Top half of a drone's slide-in battery, closed for life. Datum: centre of the front edge on the split plane; x left, y aft, z up.

The lower case is 23 x 64.6 mm, with side walls 1.0 mm and end walls 1.1. Its rear wall is open over the latch, 12 mm wide from z -6.3 up, and its left wall is open from y 3 to 12.6 for the charging socket. The cell, 20 x 47 mm, is centred at y 39 with its top at z 7.2; leave at least 0.8 mm for swelling. The contact socket lies at the front on z = 0: 10 mm wide, 4.5 high, then 12 wide from y 1.2 to 6. It takes the push of plugging in. A charge lamp shines up at (-7.8, 3.6).

The case's latch tongue, 10 mm wide, sticks out to y 72 with its top at z -6.1. The user pinches it upward against this lid with about 5 N, and it must stop after 3 mm.

The aircraft's mouth clears a flat top at z 9.1 by 0.2 mm and has a keyway 2.2 wide and 1.5 high at x = 3.5. Its lower edge is at z -7.45, 0.15 mm under the case. An upturned battery must not enter. 100,000 a year.

Three jobs go into one ABS injection moulding: cover, handle and key.

The cover is 1.0 mm thick with its top at z 9.1, which leaves 0.9 mm over the cell. Short tongues reach 1.5 mm into the case and line up the edges for ultrasonic welding, which suits two ABS halves that stay closed. A flat edge would melt late and in patches, so a ridge 0.3 mm high and 0.6 mm wide at its foot runs along it wherever it rests on the case. The ridge melts first and spreads to a film of at most 0.1 mm, half of what the mouth leaves over the top. Ribs over and behind the socket take the push of plugging in. A 2 mm hole shows the lamp.

The handle is a grip that reaches out over the latch to y 72.2. Its underside at z -3.1 stops the tongue after 3 mm, so the latch cannot be overbent. The grip is hollow with 1.1 mm walls; 5 N at its end gives about 4 MPa at its root. Two ridges keep the thumb from slipping.

The key is a rib 1.2 mm high at x = 3.5. Upside down, it meets the mouth's lower edge, where there is no keyway, and the battery stays out.

CAD program (CadQuery, mm):

```python
"""Battery lid. The origin is the aircraft's: the brief's datum lies at (0, -21, 29.3) here, with the same axes."""

import math
import cadquery as cq

WALL, THIN, RIB = 1.1, 1.0, 1.1
DRAFT, SHUT_OFF = 1, 3  # degrees: on walls, and where the halves of a mould close on each other
FIT = 0.1  # play between mouldings that are put together
CHARGER_LAMP = (-7.8, -4.2)
PACK_HALF, PACK_Y, PACK_Z, PACK_SEAM = 11.5, (-21, 43.6), (22, 38.4), 29.3
CHARGER_Y = -13.2
LATCH_W = 10
LATCH_Y = (30.5, 51)
GRIP_LOW, GRIP_RIDGES, GRIP_RIDGE = 26.2, (0, 2.8), (1.2, 1)  # the lid's grip is the tongue's stop; ridges on both: from the end, and their width and height
PACK_KEY_X, PACK_KEY_H, PACK_KEY_END = 3.5, 1.2, 36  # a rib on the lid stops an upturned battery at the mouth
PLUG_W = 10
PLUG_H = 4.5
WELD_RIDGE = (0.6, 0.3)  # the ridge that melts in welding: width at its foot, and height


def inset(span, by):
    """The rectangle (x0, x1, y0, y1) with its sides moved inward."""
    x0, x1, y0, y1 = span
    return x0 + by, x1 - by, y0 + by, y1 - by


def outline(span, level, r=0):
    x0, x1, y0, y1 = span
    sketch = cq.Sketch().push([((x0 + x1) / 2, (y0 + y1) / 2)]).rect(x1 - x0, y1 - y0).reset()
    if r:
        sketch = sketch.vertices().fillet(r).reset()
    return sketch.moved(cq.Location(cq.Vector(0, 0, level)))


def tapered(span, start, end, draft=DRAFT, r=0):
    """The outline at level start, drawn to level end; it shrinks on the way by the draft."""
    lean = abs(end - start) * math.tan(math.radians(draft))
    return (
        cq.Workplane("XY")
        .placeSketch(outline(span, start, r), outline(inset(span, lean), end, r))
        .loft(ruled=True)
    )


def pack_body(wall=0.0):
    """The upper half of the battery; with a wall, its room. The side walls are THIN, and the ends WALL."""
    more = wall * (WALL / THIN - 1)
    body = (-PACK_HALF, PACK_HALF, PACK_Y[0] + more, PACK_Y[1] - more)
    return tapered(inset(body, wall), PACK_SEAM, PACK_Z[1] - wall, DRAFT, 1.8 - wall)


def lamp_hole():
    start, end = PACK_Z[1] - THIN - 0.01, PACK_Z[1] + 1
    length = end - start
    at = cq.Vector(CHARGER_LAMP[0], CHARGER_Y + CHARGER_LAMP[1], start)
    return cq.Workplane(obj=cq.Solid.makeCone(1, 1 + length * math.tan(math.radians(DRAFT)), length, at))


def lid_tongues():
    """They locate the lid in the case's side and front walls for welding."""
    side, front = PACK_HALF - THIN - FIT, PACK_Y[0] + WALL + FIT
    return (side - RIB, side, CHARGER_Y + 5.1, CHARGER_Y + 7), (side - 3.4, side - 1, front, front + RIB)


# runs round the middle of the lid's edge, with a nearly sharp tip
width, high = WELD_RIDGE
edge = (-PACK_HALF, PACK_HALF, *PACK_Y)
ridge = (
    tapered(inset(edge, (THIN - width) / 2), PACK_SEAM, PACK_SEAM - high, 42, 1.3)
    .cut(tapered(inset(edge, (THIN + width) / 2), PACK_SEAM, PACK_SEAM - high, -42, 1.3))
    # the case is open here, over the latch
    .cut(tapered((-LATCH_W / 2 - 1.5, LATCH_W / 2 + 1.5, PACK_Y[1] - 2, PACK_Y[1] + 1), PACK_SEAM + 1, PACK_SEAM - 1, 0))
    # and here, for the charging socket
    .cut(tapered((PACK_HALF - 2, PACK_HALF + 1, CHARGER_Y - 4.9, CHARGER_Y + 4.9), PACK_SEAM + 1, PACK_SEAM - 1, 0))
)

lid = pack_body().cut(pack_body(THIN))

# closes the case over the latch
lid = lid.union(tapered((-LATCH_W / 2 - 0.9, LATCH_W / 2 + 0.9, PACK_Y[1] - WALL, PACK_Y[1]), PACK_SEAM, PACK_Z[0] + THIN + 1.9, 0.5))

# thumb and finger pinch it and the latch together, and pull
grip = (-LATCH_W / 2 - 0.5, LATCH_W / 2 + 0.5, PACK_Y[1] - 0.5, LATCH_Y[1] + 0.2)
lid = lid.union(tapered(grip, PACK_SEAM, PACK_SEAM + WALL)).union(tapered(grip, PACK_SEAM, GRIP_LOW))
width, high = GRIP_RIDGE
for back in GRIP_RIDGES:
    end = LATCH_Y[1] - back
    lid = lid.union(tapered((-LATCH_W / 2, LATCH_W / 2, end - width, end), PACK_SEAM + WALL, PACK_SEAM + WALL + high, 0))
lid = lid.cut(tapered(inset(grip, WALL), PACK_SEAM, GRIP_LOW - 1, -DRAFT))

lid = lid.union(tapered((PACK_KEY_X - RIB / 2, PACK_KEY_X + RIB / 2, PACK_Y[0] + 0.5, PACK_KEY_END), PACK_Z[1], PACK_Z[1] + PACK_KEY_H))

# ribs over and behind the socket
for plan, low in (
    ((4.6, 4.6 + RIB, PACK_Y[0] + 0.6, PACK_Y[0] + 8), PACK_SEAM + PLUG_H),
    ((4.6, 4.6 + RIB, PACK_Y[0] + 6 + FIT, PACK_Y[0] + 9.8), PACK_SEAM + 0.5),
):
    rib = tapered(plan, low, PACK_Z[1] - 0.5, -0.5)
    lid = lid.union(rib).union(rib.mirror("YZ"))

for plan in lid_tongues():
    tongue = tapered(plan, PACK_SEAM, PACK_SEAM - 1.5, 2)
    root = tapered(inset(plan, -0.3), PACK_SEAM, PACK_Z[1] - 0.5, -0.5)
    lid = lid.union(tongue).union(tongue.mirror("YZ"))
    lid = lid.union(root).union(root.mirror("YZ"))

lid = lid.union(ridge)

socket_notch = tapered((-PLUG_W / 2, PLUG_W / 2, PACK_Y[0] - 1, PACK_Y[0] + 2), PACK_SEAM + PLUG_H, PACK_SEAM - 1, -SHUT_OFF)
lid = lid.cut(socket_notch).cut(lamp_hole())

result = lid
```
